This plate closes the undriven end of a flail mower's hood and carries that end of the rotor, roller, skid and flap rod. Places are (rearward, upward) in mm from the rotor's axis, 165 mm above ground. A bearing housing takes four M8 bolts on an 80 mm circle, at 45°; it is open towards the plate and must be greased from outside. The roller bracket pivots on an M8 bolt at (105, -41) and is set by another, 52 mm from it, at 12° or 42° below the rearward horizontal; the roller pushes up with 2 kN, 133 mm behind the pivot. M10 skid bolts sit at (-258, -113) and (112, -113), a 10 mm rod at (-325, -7). The 3.4 mm hood skin meets the plate along (-343, -15), (-343, 14), (-159, 14), (-121, 114), (-2, 175), (118, 132), (163, 57), (170, -5). Yearly need: 1,000.

One flat plate can hold everything at this end, so I laser cut it from 6.35 mm S235, weld it to the skin and powder coat it.

At the roller's setting bolt, 2,000 N × 133/52 = 5.1 kN bears on 8 × 6.35 mm with 101 MPa. That is well inside S235.

Over the skin's roof and back the outline stands 6 to 11 mm proud, which leaves a ledge for the weld; at the front it runs straight over the step in the skin. The bottom edge runs 129 mm below the axis, so about 10 mm of steel remains under the skid bolts' holes.

The holes are 9 mm for M8, 11 mm for M10 and 10.5 mm for the rod, all wider than the plate is thick, which suits the laser.

There is no large opening at the rotor. The plate itself closes the bearing housing, and a single M6 hole on the axis takes a grease nipple.

The model, in OpenSCAD:

```openscad
// Left side plate. x runs to the rear from the rotor's axis, y up from the ground (the axis is at y = 165), z inward from the outer face.

$fn = 96;
eps = 0.01;

PLATE = 6.35;
// clearance holes
CLEAR_8 = 9;
CLEAR_10 = 11;
AXIS_Z = 165;

function polar(r, angle, about = [0, 0]) = about + r * [cos(angle), sin(angle)];

SIDE_FOOT = [[170, 108], [128, 36], [-351, 36], [-351, 183]];
FOOT_RADII = [15, 15, 45, 45];
SIDE_TOP = [[2, 352], [127, 305], [171, 224], [180, 150]];
SPARE_HOLES = [[-175, 249], [-175, 197]];
ROD_AT = [-325, 158];
ROD_D = 10;
SKID_BOLTS = [[-258, 52], [112, 52]];
PIVOT = [105, 124];
SETTING_R = 52;
SETTINGS = [-12, -42];
UNIT_PCD = 80;

UNIT_BOLTS = [for (k = [0:3]) polar(UNIT_PCD / 2, 45 + 90 * k, [0, AXIS_Z])];
SETTING_HOLES = [for (a = SETTINGS) polar(SETTING_R, a, PIVOT)];

function unit(v) = v / norm(v);

// Arc of radius r that rounds the corner p between its neighbours a and b
function rounded(a, p, b, r) =
    let (
        u = unit(a - p),
        v = unit(b - p),
        half = acos(u * v) / 2,
        centre = p + unit(u + v) * r / sin(half),
        start = p + u * r / tan(half) - centre,
        from = atan2(start[1], start[0]),
        sweep = sign(cross(v, u)) * (180 - 2 * half),
        n = ceil(abs(sweep) / 360 * $fn)
    )
    [for (i = [0:n]) polar(r, from + sweep * i / n, centre)];

module holes(d, places) {
    for (p = places)
        translate([p[0], p[1], -eps])
            cylinder(d = d, h = PLATE + 2 * eps);
}

module side_plate(top) {
    corners = concat(SIDE_FOOT, top);
    count = len(corners);
    outline = [
        for (i = [0:count - 1])
            each i < len(FOOT_RADII)
                ? rounded(corners[(i + count - 1) % count], corners[i],
                          corners[(i + 1) % count], FOOT_RADII[i])
                : [corners[i]]
    ];

    difference() {
        linear_extrude(PLATE)
            polygon(outline);
        holes(CLEAR_8, concat(UNIT_BOLTS, [PIVOT], SETTING_HOLES));
        holes(CLEAR_10, concat(SKID_BOLTS, SPARE_HOLES));
        holes(ROD_D + 0.5, [ROD_AT]);
    }
}

difference() {
    side_plate(SIDE_TOP);
    holes(6, [[0, AXIS_Z]]); // M6 for the grease nipple
}
```
